We need the head block of a gas-loaded pulling cylinder that helps lift a robot's arm, 400 a year. Datum is the cylinder's axis and the block's face toward the barrel. The barrel, 90 mm outside, enters with an 88 mm spigot 30 mm long and is welded on. From the other face comes the rod's gland, 72 mm in diameter, 28 mm deep, with six M8 screws on a 90 mm circle. Two accumulators, 162 mm in diameter and 470 mm long with M30×2 studs, must lie back alongside the barrel. A gauge, a pressure switch, a relief valve and two filling valves have M14×1.5 studs and flat seals. A column wall stands 174 mm to one side of the axis. Working pressure is 260 bar; the relief valve opens at 330.

One solid block does away with pipes between cylinder and accumulators, and so with joints that could leak oil. I flame-cut it from 75 mm S355 plate, which welds well to the barrel, then mill sockets and ports and drill the oil ways.

The accumulators sit 84 mm either side of the axis and 147 mm above it: 6 mm apart, and 9 mm off the wall. That gives the block its T shape. Round the barrel it is 112 mm wide. Beside the spigot the thinnest wall, under a port's spot face, is 10 mm; 26 N/mm² × 44 / 10 gives 114 MPa, and 145 at the relief setting. The oil space lies between barrel and gland, where one vertical way meets a cross way to both bottles. The gland's seat is bored after welding, in line with the barrel.

The model, in CadQuery:

```python
"""Manifold."""

import cadquery as cq

EDGE = 0.5
MANIFOLD_L = 75
MANIFOLD_SOCKET = 30
BARREL_SPIGOT = 88
BOTTLE_Y = 84
BOTTLE_Z = 147
MANIFOLD_SIDE = [(-56, -56, 24), (56, -56, 24), (56, 112, 11), (118, 112, 14), (118, 182, 14), (-118, 182, 14), (-118, 112, 14), (-56, 112, 11)]
GLAND_D = 72
GLAND_CIRCLE = 90
PITCH = {8: 1.25, 14: 1.5, 30: 2}  # 14 and 30 are fine threads
PORT_Z = MANIFOLD_SOCKET + 9  # the oil's way, between the barrel's end and the gland


def drill(tap):
    return round(tap - PITCH[tap] + 0.01, 1)


def facing(way, level, u=0, v=0):
    """A plane that looks along way ("+Y"), at that level. Its points are (x, z) on "-Y", (-x, z) on "+Y", (y, z) on "+X", (-y, z) on "-X", (x, y) on "+Z", (x, -y) on "-Z"; u and v shift it in the piece's own two other axes."""
    origin = {"X": (level, u, v), "Y": (u, level, v), "Z": (u, v, level)}[way[1]]
    across = {"+X": (0, 1, 0), "-X": (0, -1, 0), "+Y": (-1, 0, 0), "-Y": (1, 0, 0), "+Z": (1, 0, 0), "-Z": (1, 0, 0)}[way]
    normal = tuple(int(way[0] + "1") * (axis == way[1]) for axis in "XYZ")
    return cq.Workplane(cq.Plane(origin, across, normal))


manifold = cq.Workplane("XY").polyline([(x, y) for x, y, r in MANIFOLD_SIDE]).close().extrude(MANIFOLD_L)
for x, y, r in MANIFOLD_SIDE:
    manifold = manifold.edges(cq.selectors.NearestToPointSelector((x, y, MANIFOLD_L / 2))).fillet(r)
manifold = manifold.faces("|Z").edges().chamfer(EDGE)

# the barrel's socket and the gland's seat, each with a 1 mm chamfer at its mouth
bore = (
    cq.Workplane("XZ")
    .polyline([
        (0, 0),
        (BARREL_SPIGOT / 2 + 1, 0),
        (BARREL_SPIGOT / 2, 1),
        (BARREL_SPIGOT / 2, MANIFOLD_SOCKET),
        (GLAND_D / 2, MANIFOLD_SOCKET),
        (GLAND_D / 2, MANIFOLD_L - 1),
        (GLAND_D / 2 + 1, MANIFOLD_L),
        (0, MANIFOLD_L),
    ])
    .close()
    .revolve(360, (0, 0), (0, 1))
)
manifold = manifold.cut(bore)

# gauge and switch ports, through to the bore
for plane in (facing("-X", -56, 0, PORT_Z), facing("+X", 56, 0, PORT_Z)):
    manifold = manifold.copyWorkplane(plane).pushPoints([(0, 0)]).cboreHole(14, 26, 2, 22)

# top, side and far ports
TOP_PORT = facing("+Y", 182, 0, PORT_Z)
SIDE_PORT = facing("-X", -118, BOTTLE_Z, PORT_Z)
FAR_PORT = facing("+X", 118, BOTTLE_Z, PORT_Z)
for plane in (TOP_PORT, SIDE_PORT, FAR_PORT):
    manifold = (
        manifold.copyWorkplane(plane)
        .pushPoints([(0, 0)]).cboreHole(14, 26, 2, 16)
        .pushPoints([(0, 0)]).hole(drill(14), 19)
    )

# oil ways behind them
manifold = manifold.copyWorkplane(TOP_PORT).pushPoints([(0, 0)]).hole(12, 150)
manifold = manifold.copyWorkplane(SIDE_PORT).pushPoints([(0, 0)]).hole(12, 236)

# bottle ports
BOTTLE_PORTS = [(-BOTTLE_Y, -BOTTLE_Z), (BOTTLE_Y, -BOTTLE_Z)]
manifold = (
    manifold.copyWorkplane(facing("-Z", 0))
    .pushPoints(BOTTLE_PORTS).cboreHole(30, 42, 2, 24)
    .pushPoints(BOTTLE_PORTS).hole(drill(30), 28)
    .pushPoints(BOTTLE_PORTS).hole(10, PORT_Z)
)

# gland threads, and the fixture holes for the machine's table
manifold = (
    manifold.copyWorkplane(facing("+Z", MANIFOLD_L))
    .polarArray(GLAND_CIRCLE / 2, 0, 360, 6).hole(8, 18)
    .polarArray(GLAND_CIRCLE / 2, 0, 360, 6).hole(drill(8), 21)
    .pushPoints([(-36, 90), (36, 90)]).hole(9, MANIFOLD_L)
)

result = manifold
```
